This is the fixed axle inside a mower's hub motor. Positions are along it in mm, outward positive.

- Holder: a 12 mm half-round groove from −42 to −9; a flat plate, −38 to −14, presses from below with two M5 screws.
- Lip seal for a 14 mm track: 0 to 7, pushed on from the inboard end.
- Bearing, bore 15: 8 to 15, sliding, then 0.8 for a wave washer.
- Stator, bore 17, pressed: 23 to 30.
- Two rotor bearings, bore 15, bonded: 31 to 41.
- Planet carrier, bore 14.6 with a flat 6 from the axis, pressed: 51 to 55.4.
- Bearing, bore 12, sliding: 56 to 64.

A 5 mm cable comes in from the inboard end, through a silicone seal that is pressed 10 mm deep into a 6 mm bore; its leads must come out between washer and stator, through a nylon bush 5.9 mm across. Load: 255 N at +61, 12 N m to the holder and 15 N m from the carrier. Wet outside, greased inside. We need 240,000 a year.

Every seat is round and coaxial, so the axle is turned from bar. Stainless 303 machines freely and resists rust under the seal's lip.

The largest diameter, a collar of 18.5 mm, sits between washer and stator. From there the axle steps down both ways, so no part is pressed over another's seat. Sliding seats are 0.02 mm under size. A cone from 12 to 14 mm, at −7 to −3, opens the seal's lip as it goes on.

A 6 mm bore runs from the inboard end to the collar, where a 6 mm cross hole lets the leads out through the thickest section.

A flat 5 mm from the axis, just longer than the plate, stops rotation: 12 N m over its half width of 3.3 mm is 3.6 kN, within the preload of two M5 screws. At the flat's end bending gives 255 N × 75 mm / 143 mm³ = 134 MPa. A second flat, 6 mm from the axis, keys the planet carrier.

The model, in CadQuery:

```python
"""Axle."""

import cadquery as cq

AXLE_D, AXLE_END, AXLE_TIP, BORE_D = 12, -45, 64, 6
TRACK_D, SEAT_D, COLLAR_D, STATOR_D, CARRIER_D = 14, 15, 18.5, 17, 14.6  # it steps down both ways from its collar, so that nothing is pressed over another's seat
TRACK_CONE, SLIP = (-7, -3), 0.01  # the seal's lead-in; play on the radius under the bearings
CLAMP_Z, CLAMP_L, FLAT, LEAD_Z, LEAD_D = -26, 24, 5, 19.4, 6  # the flat under the clamp; where the leads leave the bore
INNER_BEARING, OUTER_BEARING, STATOR_Z, ROTOR_BEARING, PLANET_Z, KEY_FLAT = 8, 56, 23, 31, 51, 6
INNER_END = INNER_BEARING + 7
WAVE_H = 0.8


def axle_profile():
    """Diameter and z, from the inboard end to the collar; and from the outboard end to the collar."""
    shoulder, seat, tip, step = INNER_END + WAVE_H, SEAT_D - 2 * SLIP, AXLE_D - 2 * SLIP, ROTOR_BEARING + 10.5
    return ([(AXLE_D - 1.2, AXLE_END), (AXLE_D, AXLE_END + 0.6), (AXLE_D, TRACK_CONE[0]), (TRACK_D, TRACK_CONE[1]), (TRACK_D, INNER_BEARING - 0.8), (seat, INNER_BEARING - 0.2), (seat, shoulder), (COLLAR_D, shoulder)],
            [(tip - 1, AXLE_TIP), (tip, AXLE_TIP - 0.5), (tip, OUTER_BEARING), (CARRIER_D - 0.6, OUTER_BEARING), (CARRIER_D, OUTER_BEARING - 0.3), (CARRIER_D, step + 0.8), (seat, step), (seat, ROTOR_BEARING),
             (STATOR_D - 0.6, ROTOR_BEARING), (STATOR_D, ROTOR_BEARING - 0.3), (STATOR_D, STATOR_Z), (COLLAR_D, STATOR_Z)])


(inboard, outboard), bore_end = axle_profile(), LEAD_Z + 3.5
axle = (
    cq.Workplane("XZ")
    .polyline([(BORE_D / 2, AXLE_END), *((d / 2, z) for d, z in [*inboard, *outboard[::-1]]), (0, AXLE_TIP), (0, bore_end + 1.8), (BORE_D / 2, bore_end)])
    .close()
    .revolve(360, (0, 0, 0), (0, 1, 0))
)

clamp_flat = cq.Workplane("XY", origin=(0, -9, CLAMP_Z)).box(18, 9 - FLAT, CLAMP_L + 0.2, centered=(True, False, True))
key_flat = cq.Workplane("XY", origin=(0, -9, PLANET_Z)).box(18, 9 - KEY_FLAT, OUTER_BEARING + 0.1 - PLANET_Z, centered=(True, False, False))
lead_hole = cq.Workplane("XZ", origin=(0, -0.5, LEAD_Z)).circle(LEAD_D / 2).extrude(9.5)

result = axle.cut(clamp_flat).cut(key_flat).cut(lead_hole)
```
